Forty of these a year will hold a quadcopter's battery, a pack 91 mm wide, 200 long and 61 high that weighs 2.46 kg. With the hull's centre as datum, x across and y fore and aft, the pack is centred at y = -4 over an opening in the deck that runs from x = -57 to 57 and y = -74 to 70. M3 nuts wait in the deck at (±53, ±87). Two hook-and-loop straps, 20 mm wide and 1 thick, pass under the part and round the pack at y = -48 and 40. A hard landing triples the weight to 72 N. For service the part must come out through a hatch of about 158 x 226 mm. It lives in a warm, dry hull.

The tray has to bridge a 144 mm gap, so its strength lies in two upright rails, each 2 mm thick and 9 high, along the sides. Each carries half of 72 N: 36 x 144 / 8 = 648 N·mm on 27 mm³, or 24 MPa, about half of what PA12 bears. Sintering makes floor, rails, lips and ears in one piece without tooling.

The rails stand 1.5 mm off the floor's edge, and the 1 mm straps run down through that gap. Short lips beside the straps and stops at the ends leave the pack 0.5 mm of room on every side. The 2 mm floor is cut away in three windows; the bars left between them, 28 mm wide, lie where the straps pull. Ears reach out to the four deck nuts and are countersunk for M3 screws. At 117 mm over the ears and 206 mm long, it passes the hatch.

CAD program (CadQuery, mm):

```python
"""Battery tray."""

import cadquery as cq

CLEAR = {2: 2.4, 2.5: 2.9, 3: 3.4, 4: 4.5, 5: 5.5}
PLATE = 2


def corners(x, y):
    return [(sx * x, sy * y) for sx in (1, -1) for sy in (1, -1)]


BATTERY = (91, 200, 61)
BATTERY_Y = -4
TRAY_SCREWS = corners(53, 87)


def block(x, y, z):
    """A box between two values on each axis."""
    size = [max(v) - min(v) for v in (x, y, z)]
    return cq.Workplane("XY", origin=(min(x), min(y), min(z))).box(*size, centered=False)


def both(v):
    return -v, v


def rounded_box(x, y, radius):
    return block(x, y, (0, PLATE)).edges("|Z").fillet(radius)


x, y = BATTERY[0] / 2, BATTERY[1] / 2 + 0.5
tray = rounded_box(both(x), (BATTERY_Y - y - 2.5, BATTERY_Y + y + 2.5), 3)
for side in (1, -1):  # end stops, side lips, and rails that bridge the deck's opening outside the straps
    tray = tray.union(block((side * (x + 1.5), side * (x + 3.5)), both(TRAY_SCREWS[0][1]), (0, 9)))
    tray = tray.union(block(both(30), (BATTERY_Y + side * y, BATTERY_Y + side * (y + 2.5)), (0, 14)))
    for along in (-80, -12, 64):
        tray = tray.union(block((side * (x - 2), side * (x + 2.5)), (along - 2, along + 18), (0, PLATE)))
        tray = tray.union(block((side * (x + 0.5), side * (x + 2.5)), (along - 2, along + 18), (0, 8)))
for u, v in TRAY_SCREWS:
    tray = tray.union(cq.Workplane("XY").center(0.9 * u, v).slot2D(0.2 * abs(u) + 11, 11).extrude(PLATE))
for low, high in ((-90, -62), (-34, 26), (54, 82)):
    tray = tray.cut(rounded_box(both(34), (low, high), 6))
tray = (
    tray.copyWorkplane(cq.Workplane("XY", origin=(0, 0, PLATE)))
    .pushPoints(TRAY_SCREWS)
    .cskHole(CLEAR[3], 2 * 1.12 * 3, 90)
)

result = tray
```
